A sintered nylon tray carries a 14.8 V circuit board on 5 mm spacers. The tray's surface is rough and can hold salt damp, so we want a smooth insulating layer on it, below the board's solder tails. 25 a year.

Datum: the inner face of the rear ring, on the centre line. The tray is 69 mm long between rings and 73 mm wide. M3 screws and studs pass at x = 15.5 and 58.5, y = ±21.5, and at x = 29 and 54, y = ±27. Two 2.7 mm holes lie at x = 62.5, y = ±27.

At the rear edge two posts and two cable notches must stay clear, up to x = 11 and y = ±21.

The layer is clamped under the spacers. Their studs are 6 mm long and must also pass the 2.5 mm tray and a 2.4 mm nut.

The stud leaves little to spend: 6 mm less the tray and nut is 1.1 mm. A sheet of 0.5 mm uses less than half of that and leaves the nut fully threaded.

PET takes up very little water, wipes clean and is stiff enough at this thickness to lie flat. It is laser cut, because 25 pieces a year do not pay for a cutting die, and the outline and all holes come out in one pass.

The sheet is 68 x 70 mm, so it has 0.5 mm free at each ring and drops in without trimming. One cut-out with rounded corners, 42 mm wide, clears both posts and both notches. That is simpler than four separate openings and leaves no thin strips between them. The M3 holes are 3.4 mm, the same as the tray's, so the spacers and screws locate the sheet and it needs no glue.

The part in CadQuery (millimetres):

```python
"""Insulating plate. x = 0 is the outer face of the rear ring, 3 mm behind the brief's datum; z = 0 is the top of the tray."""

import cadquery as cq

M3_CLEAR = 3.4
M25_CLEAR = 2.7
POWER_BAY = 75
RING_T = 3
NOTCH_W = 15
NOTCH_Y = 13.5
NOTCH_R = 5.5
SADDLE = (6, 8, 3.5)
SADDLE_X = 11
POCKET_PLAY = 0.5
PLATE_T, PLATE_W, PLATE_END_GAP = 0.5, 70, 0.5
POWER_BOARD_X = 40
POWER_HOLES = 43
SENSOR_BOARD_X = 49
SENSOR_HOLES_X, SENSOR_SPARE_X, SENSOR_HOLES_Y = (-17, 8), 16.5, 27
SENSOR_HOLES = [(x, y) for x in SENSOR_HOLES_X for y in (-SENSOR_HOLES_Y, SENSOR_HOLES_Y)]
SENSOR_SPARES = [(SENSOR_SPARE_X, y) for y in (-SENSOR_HOLES_Y, SENSOR_HOLES_Y)]


# clears the notches and the saddles
clearance = (
    cq.Workplane("XY")
    .rect(2 * SADDLE_X + SADDLE[0] + 2 * POCKET_PLAY, 2 * NOTCH_Y + NOTCH_W)
    .extrude(PLATE_T)
    .edges("|Z")
    .fillet(NOTCH_R)
)

plate = (
    cq.Workplane("XY", origin=(POWER_BAY / 2, 0, 0))
    .rect(POWER_BAY - 2 * (RING_T + PLATE_END_GAP), PLATE_W)
    .extrude(PLATE_T)
    .edges("|Z")
    .fillet(1)
    .cut(clearance)
)

plate = (
    plate.faces(">Z")
    .workplane(origin=(POWER_BOARD_X, 0, 0))
    .rarray(POWER_HOLES, POWER_HOLES, 2, 2)
    .hole(M3_CLEAR)
)
plate = (
    plate.faces(">Z")
    .workplane(origin=(SENSOR_BOARD_X, 0, 0))
    .pushPoints(SENSOR_HOLES)
    .hole(M3_CLEAR)
)
plate = (
    plate.faces(">Z")
    .workplane(origin=(SENSOR_BOARD_X, 0, 0))
    .pushPoints(SENSOR_SPARES)
    .hole(M25_CLEAR)
)

result = plate
```
